Two leads leave a motor through one plastic nose, and water must not follow them in.
- Room: a pocket 3 mm long between the nose's end wall and a hard anchor that is fixed to the leads. At mid-length it is 14.8 × 8.0 mm with R1 corners, and it narrows by 0.8° a side toward the end wall.
- Leads: Ø6 at −3 mm and Ø4.2 at +3.7 mm from the pocket's middle, on its long centre line.
- A pull on the leads, up to 50 N each, presses the anchor toward the end wall.
- The nose must seat fully on the motor with two small screws, so the seal may not push it off.
- IP65, oil mist, motor warmth. 20,000 a year.

Rubber hardly changes its volume, so a bush that filled the room would hold the nose off its seat. The sealing plate is therefore only 2 mm thick, in the middle of the 3 mm. With the leads in place the rubber fills about 82 % of the room and can bulge both ways.

The plate is 0.15 mm a side larger than the pocket. Its holes are Ø5.5 and Ø3.7, half a millimetre under the leads. The pocket squeezes it inward onto both jackets, with 2.1 mm of rubber between the holes.

Two pads, 3 × 1 mm, rise to the full 3 mm near the ends. They keep the plate in the middle. Under a hard pull they flatten, and the plate itself passes the load to the end wall.

NBR stands oil. The bush is compression moulded and parts at a face of the plate. It is the same from both sides, so it can't be fitted with the wrong face forward.

The model, in build123d:

```python
"""Outlet bush. 0.15 a side larger than the end of the pocket, which squeezes it onto the leads. Two pads bear on nose and anchor, and leave the rubber room to bulge both ways."""

import math
from build123d import *

POWER_LEAD_D = 6
BRAKE_LEAD_D = 4.2
GRIP = 0.5  # the holes are so much narrower than their leads
OUTLET_T = 3.6
HOOD_L = 10.5
NOSE_L = 15
OUTLET_WALL, POCKET_W, POCKET_R, OUTLET_DRAFT = 1.6, 15.2, 1.2, 0.8
BUSH_POCKET_H = 8.4
OUTLET_BUSH_T = 3
BUSH_SEAL_T, BUSH_PAD, BUSH_PAD_Y = 2, (3, 1), 6.6  # the bush's sealing plate and its two pads
HOOD_DEPTH, POCKET_L = (OUTLET_T + length - OUTLET_WALL for length in (HOOD_L, NOSE_L))
POWER_Y, BRAKE_Y = -3, 3.7
OUTLET_LEADS = [(POWER_Y, POWER_LEAD_D), (BRAKE_Y, BRAKE_LEAD_D)]


def tan(degrees):
    return math.tan(math.radians(degrees))


def level(z):
    return Plane.XY.offset(z)


def bush_pocket_outline(depth, play=0.0):
    """The nose's pocket at that depth, less the play on each side."""
    inset = depth * tan(OUTLET_DRAFT) + play
    with BuildSketch(mode=Mode.PRIVATE) as sketch:
        RectangleRounded(POCKET_W - 2 * inset, BUSH_POCKET_H - 2 * inset, POCKET_R - inset)
    return sketch.sketch


def lead_holes():
    with BuildSketch(mode=Mode.PRIVATE) as sketch:
        for y, d in OUTLET_LEADS:
            with Locations((y, 0)):
                Circle((d - GRIP) / 2)
    return sketch.sketch


plate = bush_pocket_outline(POCKET_L - OUTLET_BUSH_T / 2, -0.15) - lead_holes()
with BuildPart() as part:
    extrude(level((OUTLET_BUSH_T - BUSH_SEAL_T) / 2) * plate, BUSH_SEAL_T)
    with BuildSketch(), Locations((-BUSH_PAD_Y, 0), (BUSH_PAD_Y, 0)):
        SlotOverall(*BUSH_PAD, rotation=90)
    extrude(amount=OUTLET_BUSH_T)

result = part.part
```
